- Turns a fast motor's rotation into the opposed strokes of two blade carriers.
- Datum: wheel centre, in the middle plane between the carriers.
- Worm: steel, three starts, right-handed, module 1, 20° pressure angle, pitch Ø9, lead angle 19.47°; its axis is 17.38 from the wheel's and square to it. 19,000 rpm in, 2,375 out.
- Fixed cross pin: Ø4, between frame cheeks 20.8 apart.
- Carriers: one each side, each with an upright slot from 4.1 to 10 off the middle plane, narrowing outward by 0.6° a side to 15.2 wide. Stroke 7 each, half a turn apart.
- Torque 182 N mm; the worm also pushes the wheel sideways with 6.5 N.
- Greased; runs of 90 seconds; damp kitchen air.
- 100,000 a year, at low cost.

Cost rules out a steel crankshaft with pressed-on parts, so wheel and both cranks are one PA6 moulding. The bore is then drilled and the teeth hobbed, because those two must run true.

- The ratio gives 24 teeth. With the worm's lead angle the pitch diameter is 25.5 mm, and the tooth force is 182 / 12.7 = 14 N.
- Each face carries an eccentric 3.5 mm off centre and about Ø15, on opposite sides. Their outermost point, 11.05 mm from the centre, lies inside the 11.5 mm root radius, so the hob runs out freely.
- The eccentrics have the slots' 0.6° draft, so they bear over their width.
- The hub is 20.3 mm long and Ø7 at its ends. It stands 0.55 mm past each eccentric and takes the side push on a cheek, with about 0.5 mm of end play.
- Recesses leave a 2.6 mm web, and the eccentrics are hollowed to even out the walls.
- Wear on nylon at this speed depends on the grease and must be tested.

The part in FreeCAD (millimetres):

```python
"""Worm wheel. Worm wheel with an eccentric on each face, half a turn apart."""

import math
import FreeCAD as App
import Part
from FreeCAD import Vector

DRAFT = 0.6
MODULE, STARTS, TEETH, WORM_D, BACKLASH = 1, 3, 24, 9, 0.3
LEAD_ANGLE = math.degrees(math.asin(STARTS * MODULE / WORM_D))
WHEEL_D = TEETH * MODULE / math.cos(math.radians(LEAD_ANGLE))
WHEEL_W = 7
WHEEL_BORE = 4.1
WEB_T = 2.6
HUB_D, HUB_L, CAMS_L = 7, 20.3, 19.2  # the hub takes the worm's side thrust on a cheek, and keeps the eccentrics' ends off both cheeks
THROW = 3.5
CAM_D = 15
PIN_D = 4


def tan(degrees):
    return math.tan(math.radians(degrees))


def arc(a, b, c):
    return Part.Arc(a, b, c).toShape()


def spline(points):
    curve = Part.BSplineCurve()
    curve.interpolate(points)
    return curve.toShape()


def post(x, y, tip, root, d):
    """A round boss along z, d across at its tip and drafted toward its root."""
    length = abs(root - tip)
    return Part.makeCone(d / 2, d / 2 + length * tan(DRAFT), length, Vector(x, y, tip), Vector(0, 0, root - tip))


def wheel_teeth():
    """Involute teeth on a right-handed helix, with a tooth on +x in the middle plane."""
    pressure = math.atan(tan(20) / math.cos(math.radians(LEAD_ANGLE)))
    pitch, tip, root = WHEEL_D / 2, WHEEL_D / 2 + MODULE, WHEEL_D / 2 - 1.25 * MODULE
    base = pitch * math.cos(pressure)
    involute = lambda angle: math.tan(angle) - angle
    half = lambda r: (math.pi - BACKLASH * 2 / MODULE) / 2 / TEETH + involute(pressure) - involute(math.acos(min(base / r, 1)))
    at = lambda r, angle: Vector(r * math.cos(angle), r * math.sin(angle), 0)
    twist, step = WHEEL_W * tan(LEAD_ANGLE) / pitch, 2 * math.pi / TEETH
    radii = (root, base, pitch, pitch + MODULE / 2, tip)
    edges = []
    for k in range(TEETH):
        mid = k * step - twist / 2
        edges += [
            spline([at(r, mid - half(r)) for r in radii]),
            arc(at(tip, mid - half(tip)), at(tip, mid), at(tip, mid + half(tip))),
            spline([at(r, mid + half(r)) for r in reversed(radii)]),
            arc(at(root, mid + half(root)), at(root, mid + step / 2), at(root, mid + step - half(root))),
        ]

    # sweep up the axis, turning with the helix
    axis = Part.Wire([Part.makeLine(Vector(0, 0, 0), Vector(0, 0, WHEEL_W))])
    helix = Part.makeHelix(2 * math.pi / twist * WHEEL_W, WHEEL_W, pitch)
    sweep = Part.BRepOffsetAPI.MakePipeShell(axis)
    sweep.setAuxiliarySpine(helix, True, 0)
    sweep.add(Part.Wire(edges))
    sweep.build()
    sweep.makeSolid()
    return sweep.shape().translated(Vector(0, 0, -WHEEL_W / 2))


def crescent(side, z, x1, r1, x2, r2, fillet):
    """A circle at x1 less a circle at x2, with its two horns rounded."""
    at = lambda x, y: Vector(side * x, y, side * z)
    bulge = math.copysign(1, x1 - x2)
    d1, d2 = r1 - fillet, r2 + fillet
    # centre of the upper horn's fillet
    x = (d2**2 - d1**2 + x1**2 - x2**2) / (2 * (x1 - x2))
    y = math.sqrt(d2**2 - (x - x2) ** 2)
    outer = (x1 + (x - x1) * r1 / d1, y * r1 / d1)
    inner = (x2 + (x - x2) * r2 / d2, y * r2 / d2)
    # middle of the upper horn's fillet
    dx, dy = (outer[0] + inner[0]) / 2 - x, (outer[1] + inner[1]) / 2 - y
    scale = fillet / math.hypot(dx, dy)
    horn = (x + dx * scale, y + dy * scale)
    return Part.Wire([
        arc(at(outer[0], -outer[1]), at(x1 + bulge * r1, 0), at(*outer)),
        arc(at(*outer), at(*horn), at(*inner)),
        arc(at(*inner), at(x2 + bulge * r2, 0), at(inner[0], -inner[1])),
        arc(at(inner[0], -inner[1]), at(horn[0], -horn[1]), at(outer[0], -outer[1])),
    ])


wheel = wheel_teeth()

for side in (-1, 1):
    recess = crescent(side, WEB_T / 2, 0, WHEEL_D / 2 - 3, THROW, CAM_D / 2 + 0.05, 0.8)
    wheel = wheel.cut(Part.Face(recess).extrude(Vector(0, 0, side * WHEEL_W / 2)))

    cam_tip_d = CAM_D + 0.1 - (CAMS_L - WHEEL_W) * tan(DRAFT)
    wheel = wheel.fuse(post(side * THROW, 0, side * CAMS_L / 2, side * WHEEL_W / 2, cam_tip_d))

    # the pocket in the eccentric opens outward with the draft
    grow = CAMS_L / 2 * tan(DRAFT)
    floor = crescent(side, WEB_T / 2, THROW, CAM_D / 2 - 2, 0, PIN_D / 2 + 2.2, 0.7)
    mouth = crescent(side, WEB_T / 2 + CAMS_L / 2, THROW, CAM_D / 2 - 2 + grow, 0, PIN_D / 2 + 2.2 - grow, 0.7 + grow)
    wheel = wheel.cut(Part.makeLoft([floor, mouth], True, True))

    wheel = wheel.fuse(post(0, 0, side * HUB_L / 2, side * CAMS_L / 2, HUB_D))

bore = Part.makeCylinder(WHEEL_BORE / 2, 2 * HUB_L, Vector(0, 0, -HUB_L))
result = wheel.cut(bore)
Part.show(result)
```
